This is the lower plate of a robot's front bumper frame. x is forward from the drive axle, y from the centreline, z up from the floor.

Its top face is at z 33, and nothing may hang below z 25. Fourteen spacers stand on it, on a 470 mm radius about x -270, y 0, spaced 4.55° and symmetrical about the centreline. Two spring blocks stand on it too, reaching back to x 124, with screws at x 130, y ±138.5 and ±157.5. All 18 screws are M4 and come down from the top.

Above it slides a soft band, 504 mm wide, with its face on a 507 mm radius about the same centre. It gives back 12 mm and must still be the first thing touched. Behind is a fixed round skid, radius 48 about x 87, at the same height; the bumper can swing back 4 mm on its rubber mounts. A kick of 300 N must not bend it. Ten a year.

The front edge decides most of this plate. I put it on a 490 mm radius about the band's centre, so the band leads by 17 mm at rest and still by 5 mm when pushed fully back. The width is 500 mm, 2 mm inside the band at each end.

The rear edge is straight at x 123, just behind the spring blocks. In its middle I cut a bay of 54 mm radius round the skid: 6 mm clear at rest, 2 mm when the bumper swings back. Between bay and nose 79 mm of plate remain, so a kick in its plane finds a deep section.

It is 5 mm aluminium 6061, laser-cut, with its underside at z 28. The 18 holes are drilled and tapped M4 right through. That gives the screws more than five turns of thread, and no nuts hang down towards the floor.

CAD program (CadQuery, mm):

```python
"""Bumper bottom. z = 0 is its underside, 28 above the floor."""

from math import cos, radians, sin, sqrt
import cadquery as cq

sides = (-1, 1)  # right, left
plate_t = 5
bumper_w = 500
bumper_rear = 123
arc_x = -270
plate_arc = 490
screw_arc = 470
spacer_count, spacer_step = 14, 4.55
spacers = [(arc_x + screw_arc * cos(a), screw_arc * sin(a)) for a in (radians((k - (spacer_count - 1) / 2) * spacer_step) for k in range(spacer_count))]
spring_y = 148
block_x = 130
block_pitch = 19
print_x = 87
skid_r = 48


def arc_at(radius, y, centre=arc_x):
    """The point at y on a bumper arc."""
    return centre + sqrt(radius**2 - y**2), y


block_screws = [(block_x, s * spring_y + k * block_pitch / 2) for s in sides for k in sides]

left, right = arc_at(plate_arc, bumper_w / 2), arc_at(plate_arc, -bumper_w / 2)

plate = (
    cq.Workplane("XY")
    .moveTo(*left)
    .lineTo(bumper_rear, left[1])
    .lineTo(bumper_rear, right[1])
    .lineTo(*right)
    .threePointArc(arc_at(plate_arc, 0), left)
    .close()
    .extrude(plate_t)
    .edges("|Z")
    .fillet(3)
)

plate = (
    plate.faces(">Z")
    .workplane(origin=(0, 0, 0))
    .pushPoints([(print_x, 0)])  # room for the fixed skid
    .hole(2 * (skid_r + 6))
    .pushPoints(spacers + block_screws)
    .hole(4)  # M4
)

result = plate
```
